- Foremost frame of a light articulated body that hangs indoors. It holds the servo that swings the next section, a 20 g camera in front and a 50 g battery behind.
- Datum: front face, middle of the widest line; x toward the servo's shaft, z up.
- Outline: egg, 85 mm wide, 38.5 up, 27 down.
- Servo: case 22.8 × 12.2 × 22.7 high, foot at z −14.3, front 2 mm behind the datum face. Shaft at x 5.3, 8.1 behind the datum face. Ears 32.3 across, 2.5 thick, from 15.9 above the foot. Collar 4 high, from 9.4 inside the shaft to 5.8 outside. The lead leaves the shaft's end at mid-depth, 3.5 above the foot.
- Horn: 7 wide, 2 thick, mid-height z 16.6. Its forward arm is 11 long with 2 mm corners and swings ±65°. Its screw's head, on the shaft's axis, is 4 across and stands 1.6 above the arm.
- Holes for wire and leads: Ø6.5 at (0, 31.5); Ø9.5 at (±21, 25) and (±31, 8).
- Assembly bar from below: 25 wide to z −22, 9 wide to −18.5.
- Load: 4 N from the wire, 0.15 N m from the servo. 5 a year.

Everything here is a profile in one plane, so I cut it by laser from acrylic sheet, with no tooling for five a year. I take 6 mm: with the case starting 2 mm behind the front, 4 mm of its depth lies inside the window, enough for a bead of glue all round. No screw holes are needed.

The window follows the servo's side outline with 0.25 mm of play at the case, and has a notch at the shaft's end for the lead. The ear slots are 4.5 mm high for 2.5 mm ears, as narrow as I let the laser cut in 6 mm sheet; the glue locates the servo.

The horn's forward arm passes through the plate, and that shapes the top slot. Its rounded corners sweep 11.1 mm from the shaft, so the slot reaches 11.5 mm toward the rim and 12.5 mm inward. I keep it low, ending at z 18.3, 0.7 mm above the arm, with 1.5 mm corners. That leaves 3.7 mm of acrylic to the nearest Ø9.5 hole. The horn screw's head rises to z 19.2, above the slot, but turns 0.1 mm behind the plate's back; where the sheet is over 6 mm thick, the servo must be glued in further aft by as much. Under the window, 4.2 mm remains above the bar's step.

The part in CadQuery (millimetres):

```python
"""Head rib, flat in its sheet: the brief's z is y here, and the thickness runs along z, from the front face at z = 0."""

import math
import cadquery as cq

# Micro servo
LENGTH, HEIGHT, EARS, EAR_Z = 22.8, 22.7, 32.3, 15.9
SHAFT, COLLAR, COLLAR_H, COVER = 5.3, 11.6, 4, 5.6
SPLINE_H, ARM_T = 3.2, 2
EAR_T = 2.5

# Head rib
HALF, UP, DOWN, FLOOR = 42.5, 38.5, 27, -14.3
SLOT = (12.5, 11.5, 18.3, 1.5)  # wide and low, for the horn's forward arm; 3.7 stay to the upper hole
HOLE, TOP_HOLE, TOP_Z = 9.5, 6.5, 31.5
UPPER, SIDE = (21, 25), (31, 8)
NOTCH, STEP = (12.5, -22), (4.5, -18.5)
THICK = 6
EGG_TURNS, EGG_SHOULDER = (20, 65), 0.91  # where a quarter's three arcs meet; the middle radius against the quarter's height
WINDOW_PLAY, SLOT_UNDER = 0.25, 3
EAR_SLOT = 4.5  # as narrow as a laser cuts in the thick sheet
LEAD_NOTCH = (3.5, 6)  # room beside a micro servo for its lead, which here leaves just behind the plate


def arm_height():
    """The middle of the horn's arm above the case's foot."""
    return HEIGHT + COLLAR_H + SPLINE_H + ARM_T / 2


def spine():
    """The height of the horn in a rib's frame."""
    return FLOOR + arm_height()


def rim_holes():
    """Name: x, z and diameter."""
    (ux, uz), (sx, sz) = UPPER, SIDE
    return {"left": (-sx, sz, HOLE), "upper left": (-ux, uz, HOLE), "top": (0, TOP_Z, TOP_HOLE), "upper right": (ux, uz, HOLE), "right": (sx, sz, HOLE)}


def quarter(half, high):
    """Radii of the side, shoulder and crown arcs of a quarter egg."""
    (c1, s1), (c2, s2) = [(math.cos(math.radians(a)), math.sin(math.radians(a))) for a in EGG_TURNS]
    shoulder = EGG_SHOULDER * high
    across, up = half - shoulder * (c1 - c2), high - shoulder * (s2 - s1)
    det = (1 - c1) * (1 - s2) - c2 * s1
    return (across * (1 - s2) - c2 * up) / det, shoulder, ((1 - c1) * up - s1 * across) / det


def egg():
    first, second = EGG_TURNS
    turns = (first, second - first, 180 - 2 * second, second - first, first)
    outline = cq.Workplane("XY").moveTo(HALF, 0)
    x, y, angle = HALF, 0, 0
    for high in (UP, DOWN):
        side, shoulder, crown = quarter(HALF, high)
        for radius, turn in zip((side, shoulder, crown, shoulder, side), turns):
            start, middle, end = [math.radians(angle + part * turn) for part in (0, 0.5, 1)]
            cx, cy = x - radius * math.cos(start), y - radius * math.sin(start)
            x, y = cx + radius * math.cos(end), cy + radius * math.sin(end)
            outline = outline.threePointArc((cx + radius * math.cos(middle), cy + radius * math.sin(middle)), (x, y))
            angle += turn
    return outline.close().extrude(THICK)


def span(x0, x1, y0, y1):
    return cq.Workplane("XY").center((x0 + x1) / 2, (y0 + y1) / 2).rect(abs(x1 - x0), abs(y1 - y0)).extrude(THICK)


def window():
    """The servo's side outline: case, ears, collar and the slot for the horn."""
    side = LENGTH / 2 + WINDOW_PLAY
    top, ear = FLOOR + HEIGHT + WINDOW_PLAY, FLOOR + EAR_Z + EAR_T / 2
    inward, outward, slot_top, slot_r = SLOT
    return (
        span(-side, side, FLOOR, top)
        .union(span(-EARS / 2 - WINDOW_PLAY, EARS / 2 + WINDOW_PLAY, ear - EAR_SLOT / 2, ear + EAR_SLOT / 2))
        .union(span(SHAFT - COLLAR / 2 - 0.65 * COVER - WINDOW_PLAY, min(side, SHAFT + COLLAR / 2 + 1.5), top - 1, spine()))
        .union(span(SHAFT - inward, SHAFT + outward, spine() - SLOT_UNDER, slot_top).edges("|Z and >Y").fillet(slot_r))
        .union(span(0, side + LEAD_NOTCH[0], FLOOR, FLOOR + LEAD_NOTCH[1]))
    )


plate = egg().cut(window())
for half, top in (NOTCH, STEP):
    plate = plate.cut(span(-half, half, -DOWN - 1, top))
for x, z, d in rim_holes().values():
    plate = plate.cut(cq.Workplane("XY").center(x, z).circle(d / 2).extrude(THICK))

result = plate
```
